Design the underside of a tracked carrier's hull: it keeps stones and vine stubs away from hoses and hydraulic motors.

Datum: the middle of the front cross tube's lower face.

- Three cross tubes, 60 wide and with corners rounded to 8, have their lower faces in one plane, at 0, 360 and 758 to the rear.
- Each has two M8 threads at 110 to each side.
- The hull's side plates have their inner faces 292 apart and end level with the tubes.
- An oil tank begins 37 ahead of the datum.
- Nothing may rise above the plane of the tubes, or hang more than 12 below it, screws included.
- A stone can press up with 500 N anywhere.
- Water and leaked oil must run out.
- It comes off for service. 60 a year.

With all seats in one plane and no room above it, the cover is a flat plate, laser-cut from S235 and powder coated. It is 818 x 288: flush with the outer edges of the end tubes, and 2 short of each hull side. It lies wholly below the sides, so it drops out freely.

- The tubes' rounded corners leave 44 of flat, so the longest free bay is 398 - 44 = 354. A stone's 500 N near its middle gives 44 N m. Across the slotted width of 274, a 3 mm plate sees 108 MPa. At 2 mm it would see 242, which is over the steel's yield of 235.
- At a long edge, which nothing backs, only about half the width carries the stone. On 144, the same 44 N m gives about 205 MPa: 3 mm still holds, but with little to spare.
- Six holes of 9 take M8 screws. Plate, washer and head hang 10 below the tubes.
- A slot of 80 x 14 in each bay lets water and oil out, and is wide enough not to clog at once.
- The corners are rounded to 10.

The model, in build123d:

```python
"""Belly cover. x runs to the rear, and x = 0 lies 660 behind the brief's datum; z = 0 is the plane of the tubes' lower faces, and the plate lies below it."""

from build123d import *

SIDES = (1, -1)
CLEAR = {6: 6.6, 8: 9, 10: 11, 12: 13, 16: 17}
HULL_Y = 152
HULL_T = 6
HULL_IN = HULL_Y - HULL_T
CROSS_TUBE = 60
CROSS_X = (-660, -300)
REAR_TUBE_X = 98
BELLY_T, BELLY_SCREW_Y = 3, 110


def outline(points, corners=()):
    """A closed outline; corners: (index, radius) of those that are rounded."""
    with BuildSketch() as sketch:
        with BuildLine():
            Polyline(*points, close=True)
        make_face()
        for k, radius in corners:
            fillet(sketch.vertices().sort_by_distance(points[k])[0], radius)
    return sketch.sketch


def span(u, v, radius=0):
    """A rectangle from u[0] to u[1] and from v[0] to v[1]."""
    return outline([(u[0], v[0]), (u[1], v[0]), (u[1], v[1]), (u[0], v[1])], [(k, radius) for k in range(4) if radius])


BELLY_SCREWS = [(x, s * BELLY_SCREW_Y) for x in (*CROSS_X, REAR_TUBE_X) for s in SIDES]

with BuildPart() as plate:
    with BuildSketch():
        add(span((CROSS_X[0] - CROSS_TUBE / 2, REAR_TUBE_X + CROSS_TUBE / 2), (2 - HULL_IN, HULL_IN - 2), 10))
        with Locations(*BELLY_SCREWS):
            Circle(CLEAR[8] / 2, mode=Mode.SUBTRACT)
        with Locations((sum(CROSS_X) / 2, 0), (CROSS_X[1] / 2, 0)):
            SlotOverall(80, 14, mode=Mode.SUBTRACT)
    extrude(amount=-BELLY_T)

result = plate.part
```
